A soft gripping element hangs under a robot mount. The housing joins the two, and presses the element's silicone lip from above. Heights are from the pressed lip's top.

1. Lip: 89 mm outside. It needs 0.6 mm of squeeze by the cuff, rising to 1.1 mm near its edge, up to about 640 N in all.
2. A plate inside pulls the lip up. Its four 15 mm bosses, on a 50 mm circle, end at 15.4 mm. One has a tab 3 mm wide, reaching 2.5 mm further toward the axis. Its 14 mm air nipple rises to 24.5 mm.
3. A silicone cuff fills radius 41.5 mm up to 5.5 mm.
4. The mount's flat foot, 66 mm across with a silicone seal ring outside radius 30.4 mm, sits at 17.5 mm. It has a 17.2 mm central bore, whose O-ring space starts 2 mm up, and a 4.2 mm hole, 2.5 mm deep, at radius 25 mm, 45 degrees clockwise of the tabbed boss seen from above.
5. Steel sleeves, 8 mm across, pass from foot to bosses and carry the screw force.
6. Side load 97 N. Wash water must drain. 3,000 yearly.

Since the sleeves take the screw force, the housing only has to press the lip and the foot's seal ring, and carry 97 N. A moulded PA6-GF30 cap with 2.5 mm walls suits that, and one two-plate tool makes it.

The rim is 88.6 mm across, just inside the 89 mm band, and its outer edge is rounded by 0.8 mm so that it doesn't cut the silicone. From the skirt the shoulder rises at 23 degrees to the foot, so water runs off.

Under the roof, 2.4 mm deep sockets fit round the four bosses with 0.1 mm at each side. One is shaped for the tab, so the cap goes on one way only. Over the bosses the roof is 2.1 mm thick, which fills the gap between 15.4 and 17.5 mm. Four ribs 1.5 mm thick run outward between the sockets.

On top, a 17 mm pilot 2 mm high centres the foot and backs the O-ring. A 4 mm peg fixes the foot's direction. The sleeve holes are 8.5 mm, so the sleeves pass freely.

The part in build123d (millimetres):

```python
"""Housing. A cap with a flat seat, a shoulder that drains and a skirt whose rim clamps the element's lip."""

import math
from build123d import *

BOLT_R = 25
BOLTS = 4
BOLT_ANGLE = 45  # from the peg
FLANGE_R = 33
FLANGE_T = 4.9
GLAND_D = 17.2
DRAFT, SLIDE_DRAFT = 1, 0.6
LEAD = 0.4
HOUSING_R, HOUSING_H, SKIRT_H, SHOULDER_SLOPE, RIM_ROUND = 44.3, 17.5, 11.7, 23, 0.8
COLLAR_LEAN, COLLAR_BLEND = 22, 3  # the shoulder sweeps up to the edge of the adapter's foot
WALL, RIB_W, ROOT_ROUND = 2.5, 1.5, 0.6  # of housing and clamp plate
PLAY = 0.2  # between moulded pilots and their seats
PILOT_H = 2  # enters the adapter's gland and backs the O-ring
PEG_D, PEG_H = 4, 1.8  # lets the adapter seat one way round only
SOCKET_H = 2  # collars and ribs under the roof
NIPPLE_D = 14
BOSS_D = 15
TAB_W, TAB_L = 3, 2.5  # on one boss: lets the housing seat one way round only
BAND_TOP = 60.5
LIMITER_D = 8
LIMITER_L = 7
LIMITER_PLAY = 0.5
HOUSING_TOP = BAND_TOP + HOUSING_H
WASHER_Z = HOUSING_TOP + FLANGE_T
BOSS_Z = WASHER_Z - LIMITER_L


def tan(degrees):
    return math.tan(math.radians(degrees))


def corners(sketch, *points):
    """The vertices of a sketch at the given points."""
    return [sketch.vertices().sort_by_distance((*point, 0))[0] for point in points]


def rings(part, *points):
    """The circular edges about Z that pass through the given (radius, height) points."""
    circles = part.edges().filter_by(GeomType.CIRCLE)
    return [e for e in circles for r, z in points if abs(e.radius - r) < 0.05 and (e.arc_center - Vector(0, 0, z)).length < 0.05]


def drafted(d, length, draft=SLIDE_DRAFT, mode=Mode.ADD):
    """A boss or a core pin that stands on the current location and narrows to d at its far end."""
    return Cone(d / 2 + length * tan(draft), d / 2, length, align=(Align.CENTER, Align.CENTER, Align.MIN), mode=mode)


def bolt_circle():
    return PolarLocations(BOLT_R, BOLTS, BOLT_ANGLE)


def boss_plan(grow=0):
    """The clamp plate's four bosses from above; the first has a tab toward the axis."""
    with BuildSketch() as plan:
        with bolt_circle():
            Circle(BOSS_D / 2 + grow)
        with PolarLocations(BOLT_R, 1, BOLT_ANGLE):
            Rectangle(BOSS_D / 2 + TAB_L + grow, TAB_W + 2 * grow, align=(Align.MAX, Align.CENTER))
        fillet(plan.faces().sort_by(SortBy.AREA)[-1].vertices().filter_by(lambda v: math.hypot(v.X, v.Y) < BOLT_R - BOSS_D / 3), 0.8)
    return plan.sketch


roof = HOUSING_H - WALL
shoulder = (HOUSING_R - SKIRT_H * tan(DRAFT), SKIRT_H)
rise = (HOUSING_H - SKIRT_H - (shoulder[0] - FLANGE_R) * tan(SHOULDER_SLOPE)) / (1 - tan(COLLAR_LEAN) * tan(SHOULDER_SLOPE))
collar = (FLANGE_R + rise * tan(COLLAR_LEAN), HOUSING_H - rise)
eave = (shoulder[0] - WALL, SKIRT_H - WALL * tan(45 - SHOULDER_SLOPE / 2))
gable = (eave[0] - (roof - eave[1]) / tan(SHOULDER_SLOPE), roof)
hole_r, pilot_r = (NIPPLE_D + PLAY) / 2, (GLAND_D - PLAY) / 2
with BuildPart() as housing:
    with BuildSketch(Plane.XZ) as section:
        Polygon((0, roof), gable, eave, (HOUSING_R - WALL, 0), (HOUSING_R, 0), shoulder, collar, (FLANGE_R, HOUSING_H), (0, HOUSING_H), align=None)
        fillet(corners(section, shoulder, eave), 1.2)
        fillet(corners(section, collar), COLLAR_BLEND)
        fillet(corners(section, (HOUSING_R, 0)), RIM_ROUND)
        fillet(corners(section, (HOUSING_R - WALL, 0)), ROOT_ROUND)
    revolve(axis=Axis.Z)
    # Sockets for the clamp plate's bosses, a collar for its nipple, and ribs
    with BuildSketch(Plane.XY.offset(roof - SOCKET_H)):
        Circle(hole_r + RIB_W)
        with PolarLocations(0, BOLTS):
            Rectangle(FLANGE_R + 2, RIB_W, align=(Align.MIN, Align.CENTER))
        add(boss_plan(PLAY / 2 + RIB_W))
    extrude(amount=SOCKET_H + 0.5)
    with BuildSketch(Plane.XY.offset(roof - SOCKET_H)):
        add(boss_plan(PLAY / 2))
    extrude(amount=BOSS_Z - BAND_TOP - roof + SOCKET_H, mode=Mode.SUBTRACT)
    chamfer(housing.edges(Select.LAST).group_by(Axis.Z)[0], LEAD)
    # Pilot and peg for the adapter
    with BuildSketch(Plane.XY.offset(HOUSING_H)):
        Circle(pilot_r)
    extrude(amount=PILOT_H)
    chamfer(rings(housing, (pilot_r, HOUSING_H + PILOT_H)), 0.3)
    with BuildSketch(Plane.XY.offset(HOUSING_H)):
        with Locations((BOLT_R, 0)):
            Circle(PEG_D / 2)
    extrude(amount=PEG_H)
    chamfer(housing.edges(Select.LAST).group_by(Axis.Z)[-1], LEAD)
    # Holes for the nipple and the limiters
    with Locations((0, 0, roof - SOCKET_H)):
        drafted(2 * hole_r, SOCKET_H + WALL + PILOT_H, mode=Mode.SUBTRACT)
    chamfer(housing.edges(Select.LAST).group_by(Axis.Z)[0], LEAD)
    with Locations((0, 0, HOUSING_H)), bolt_circle():
        CounterSinkHole((LIMITER_D + LIMITER_PLAY) / 2, (LIMITER_D + LIMITER_PLAY) / 2 + LEAD, WALL, 90)

result = housing.part
```
